Two ball bearings, 40 × 62 × 12 mm, carry a swinging link on a 40 mm axle at a robot's elbow. This ring keeps their inner rings 5 mm apart and passes the clamping force of the axle's end screws, about 47 kN, from one to the other. The inner rings' side faces reach out to 47 mm diameter; beyond that are seals, which must not be touched. Around the ring, the link's hub has a 56 mm bore that turns relative to it. The bearings and the ring are in the hub before it is slid onto the axle. 300 a year.

Two jobs pull the shape apart: the ends must stay small to clear the seals, and the middle must be large so that the ring can't drop out of line before the axle arrives.

- **Ends:** 46 mm across, inside the 47 mm of the bearings' inner rings. With the 0.5 mm chamfers the contact area is about 335 mm², so 47 kN presses with 140 MPa. C45 bears that.
- **Band:** 55 mm across over the middle 3 mm. It hangs at most 0.5 mm low in the 56 mm hub, little enough for the chamfers to lead the axle in. It stands 1 mm back from each bearing.
- **Bore:** 40.1 mm, free on the axle.
- **Length:** 5 mm, equal to the hub's shoulder between the outer rings.

All of it is turned from bar.

The model, in CadQuery:

```python
"""Spacer ring for the hub of the swinging link, which the names below call the triangle. Its band keeps it in line there until the axle is in."""

import cadquery as cq

LEAD = 0.5  # lead-in chamfer of seats, spigots and shaft ends
TAPER = (40, 68, 19)
B6908 = (40, 62, 12)
PIVOT = TAPER[0]
TRIANGLE_HUB_Y = 93
TRIANGLE_BOSS_Y = (105, 122)
RING_STOP = 46
ROD_SHOULDER = 3  # radial height of the hub's shoulder behind the bearings' outer rings

TRIANGLE_SHOULDER = TRIANGLE_BOSS_Y[1] - TRIANGLE_HUB_Y - 2 * B6908[2]

bore, band, length = PIVOT + 0.1, B6908[1] - 2 * ROD_SHOULDER - 1, TRIANGLE_SHOULDER
spacer = (
    cq.Workplane("XY")
    .circle(RING_STOP / 2)
    .extrude(length)
    .union(cq.Workplane("XY", origin=(0, 0, 1)).circle(band / 2).extrude(length - 2))
    .faces(">Z")
    .workplane(origin=(0, 0, length))
    .hole(bore)
    .edges(cq.selectors.RadiusNthSelector(0))
    .chamfer(LEAD)
)

result = spacer
```
